Along the top of a router's side wall, this bar carries a 3,125 mm toothed rack beside a guide rail. From the rail's centre line, the guide blocks reach out to 24 mm, the rack's back is at 26 mm, its M6 screws are at 34 mm with 125 mm pitch, and the pinion's tooth tips come in to 42 mm. The rack's underside must lie 24.5 mm above the wall, true to the rail over the full length. The wall is welded steel and distorts by a few millimetres. The pinion pushes with 880 N along the rack and, as a spring presses it into the teeth, with up to 1,050 N across it. A year's build takes 120.

Between guide block and pinion there are 18 mm. A bar 14 mm wide, from 27 to 41 mm, leaves 3 mm beside the blocks and 1 mm beside the pinion's teeth, and has the screws on its middle line.

It is S235 flat bar, because it is welded to the wall. No sawn bar would stay true through that, so it starts 28 mm high. After welding and stress relief, 3.5 mm is milled off in the same holding as the rail's seat, which makes the two parallel.

Twenty-five M6 threads are then cut from above. They are blind and 12 mm deep, so the drill never reaches the wall. The cross force hardly counts: 1,050 N at about 34 mm height, taken by only 125 mm of bar, makes 9 MPa at its foot.

CAD program (build123d, mm):

```python
"""Y rack seat. x = 0 is its middle line, 34 mm from the rail's centre line; z = 0 is its underside, on the wall."""

from build123d import *

SEAT_STOCK = 3.5
RACK_SCREW_PITCH = 125
COARSE = {3: 0.5, 4: 0.7, 5: 0.8, 6: 1, 8: 1.25, 10: 1.5, 20: 2.5}
RACK_SEAT = (14, 28 - SEAT_STOCK)
Y_RACK_L = 3125
UP = (0, 0, 1)
CUT = Mode.SUBTRACT
HANGING = (Align.CENTER, Align.CENTER, Align.MAX)


def span(size, middle=0):
    return middle - size / 2, middle + size / 2


def row(length, pitch):
    """Places at a pitch, centred on a length."""
    count = int((length - 25) // pitch) + 1
    return [(i - (count - 1) / 2) * pitch for i in range(count)]


def facing(out, points):
    """Places on a face, with z pointing out of it."""
    return [Plane(origin=p, z_dir=out).location for p in points]


def block(x, y, z, mode=Mode.ADD):
    with Locations((min(x), min(y), min(z))):
        Box(*(max(s) - min(s) for s in (x, y, z)), align=Align.MIN, mode=mode)


def holes(out, points, d, depth, sink=None):
    """Holes into the face that looks along out; sink is a counterbore's diameter and depth."""
    with Locations(*facing(out, points)):
        Cylinder(d / 2, depth, align=HANGING, mode=CUT)
        if sink:
            Cylinder(sink[0] / 2, sink[1], align=HANGING, mode=CUT)


def blind(out, points, d, depth):
    """Drilled holes that end in the drill's point."""
    holes(out, points, d, depth)
    with Locations(*facing(out, [Vector(p) - Vector(out) * depth for p in points])):
        Cone(0, d / 2, 0.3 * d, align=HANGING, mode=CUT)


def tapped(out, points, d, depth):
    """Blind threads, drilled three pitches deeper."""
    blind(out, points, round(d - COARSE[d], 1), depth + 3 * COARSE[d])
    holes(out, points, d, depth)


section = RACK_SEAT
length = Y_RACK_L

with BuildPart() as part:
    block(span(section[0]), span(length), (0, section[1]))
    places = [(0, y, section[1]) for y in row(length, RACK_SCREW_PITCH)]
    if section[1] > 20:
        tapped(UP, places, 6, 12)
    else:
        holes(UP, places, 6, section[1])

result = part.part
```
